A servo motor's encoder lead ends in a bought nine-way plug whose crimped contacts must never feel the cable's pull, 60 N at worst. Design the shell that ties jacket and plug together. It comes in two halves, and I want one mould for both: 100,000 pieces a year. Measure along the lead's axis from where the lead enters. The jacket is 7 across and must be gripped within the first 8 mm. The plug's back is at 16. It is 14.6 square, with a flange 16.2 square over its first 1.2 mm. Its latch is worked from 23 onward, so end before that. Five thin cores fan out between jacket and plug. Close it with M2.5 pan-head screws, 10 long, and plain nuts, 5 across flats. It hangs indoors in a machine, handled now and then.

For two like halves, each has to take one screw's head and one nut. The holes are 5.9 either side of the lead. One ends in a round pocket, the other in a hexagon that keeps the nut from turning, and a half turned over puts head opposite nut. Both seats are 3.9 from the joint, so a 10 mm screw just passes its nut.

PA6 is tough enough for handling and moulds well in thin walls. Everything inside opens at the joint, so the mould needs no slides. The lead lies in a saddle of 3.5 radius, where a rib between the screws sinks 0.4 into the jacket. At the other end the plug's flange sits behind a window about 14.8 wide, and the pull goes from jacket to shell to plug. The space between is 16.6 wide for the cores. Each half is 19 wide and 20 long, with a neck 6.2 high over the lead that rises to 9.4 over the plug.

The model, in FreeCAD:

```python
"""Plug clamp. One of two like halves; z = 0 is where they meet, and the lead comes in at y = 0."""

import math

import FreeCAD as App
import Part
from FreeCAD import Vector

DRAFT = 1
M25_CLEAR = 2.9
SIGNAL_LEAD_D = 7
CLAMP_W, CLAMP_L, CLAMP_HALF, CLAMP_NECK, CLAMP_WALL = 19, 20, 9, 6.2, 1.6
CLAMP_STEPS = (8, 14)
CLAMP_SCREW_AT = (5.9, 3.8)
CLAMP_SEAT_H = 3.9
NUT_AF = 5
SIGNAL_PLUG_W, SIGNAL_PLUG_SET = 14.6, 4  # how far the plug reaches into the clamp
GRIP_D, GRIP_W = SIGNAL_LEAD_D - 0.8, 1.6  # a rib in the clamp sinks into the jacket
CLAMP_NOTCH = (12, 1.8)
PAN_HEADS = {2.2: (4.2, 1.8), 2.5: (5, 2.1), 3: (5.6, 2.4)}  # ISO 7045: head across and high


def both_sides(at, z=0):
    return [Vector(side * at[0], at[1], z) for side in (-1, 1)]


def polygon(points):
    return Part.Face(Part.makePolygon(points + points[:1]))


def across(*points):
    """A prism along x, right across the clamp, from (y, z) points."""
    return polygon([Vector(-CLAMP_W, y, z) for y, z in points]).extrude(Vector(2 * CLAMP_W, 0, 0))


def drafted_box(width, y_min, y_max, height, draft):
    """A box centred on x = 0 and standing on z = 0, whose four sides lean in by draft."""
    lean = height * math.tan(math.radians(draft))
    w = width / 2
    # a wedge narrows along y, so it is stood up afterwards
    wedge = Part.makeWedge(-w, 0, -y_max, -y_max + lean, -w + lean,
                           w, height, -y_min, -y_min - lean, w - lean)
    return wedge.rotated(Vector(0, 0, 0), Vector(1, 0, 0), 90)


def plug_window():
    plug = SIGNAL_PLUG_W / 2
    points = [(-plug - 0.2, 0), (plug + 0.2, 0), (plug + 0.05, plug + 0.05), (-plug - 0.05, plug + 0.05)]
    return polygon([Vector(px, CLAMP_L, pz) for px, pz in points])


low, high = CLAMP_STEPS
x, y = CLAMP_SCREW_AT
wall, plug = CLAMP_WALL, SIGNAL_PLUG_W / 2

half = drafted_box(CLAMP_W, 0, CLAMP_L, CLAMP_HALF + 0.4, DRAFT)
half = half.cut(across((0, CLAMP_NECK), (low, CLAMP_NECK), (high, CLAMP_HALF + 0.4), (0, CLAMP_HALF + 0.4)))

# room for the cores and for the plug's rear flange
room = drafted_box(2 * plug + 2, low - 0.5, CLAMP_L - SIGNAL_PLUG_SET + 1.3, plug + 0.9, DRAFT / 2)
room = room.cut(across((0, CLAMP_NECK - wall), (low + 0.4, CLAMP_NECK - wall), (high + 1.1, plug + 0.9), (0, plug + 0.9)))
half = half.cut(room)

half = half.cut(plug_window().extrude(Vector(0, -SIGNAL_PLUG_SET, 0)))
half = half.cut(Part.makeBox(CLAMP_NOTCH[0], 2 * CLAMP_NOTCH[1], 2 * CLAMP_HALF,
                             Vector(-CLAMP_NOTCH[0] / 2, CLAMP_L - CLAMP_NOTCH[1], 0)))

# saddle with its rib
r = SIGNAL_LEAD_D / 2
saddle = polygon([
    Vector(0, 0, 0),
    Vector(r, 0, 0),
    Vector(r, y - GRIP_W, 0),
    Vector(GRIP_D / 2, y - GRIP_W / 2, 0),
    Vector(GRIP_D / 2, y + GRIP_W / 2, 0),
    Vector(r, y + GRIP_W, 0),
    Vector(r, low, 0),
    Vector(0, low, 0),
])
half = half.cut(saddle.revolve(Vector(0, 0, 0), Vector(0, -1, 0), 360))

for at in both_sides(CLAMP_SCREW_AT, -1):
    half = half.cut(Part.makeCylinder(M25_CLEAR / 2, CLAMP_HALF + 2, at))
half = half.cut(Part.makeCylinder(PAN_HEADS[2.5][0] / 2 + 0.1, CLAMP_NECK, Vector(-x, y, CLAMP_SEAT_H)))

nut_r = (NUT_AF / 2 + 0.02) / math.cos(math.radians(30))
nut = polygon([
    Vector(x + nut_r * math.cos(math.radians(a)), y + nut_r * math.sin(math.radians(a)), CLAMP_SEAT_H)
    for a in range(30, 390, 60)
])
half = half.cut(nut.extrude(Vector(0, 0, CLAMP_NECK)))

result = half.removeSplitter()
Part.show(result)
```
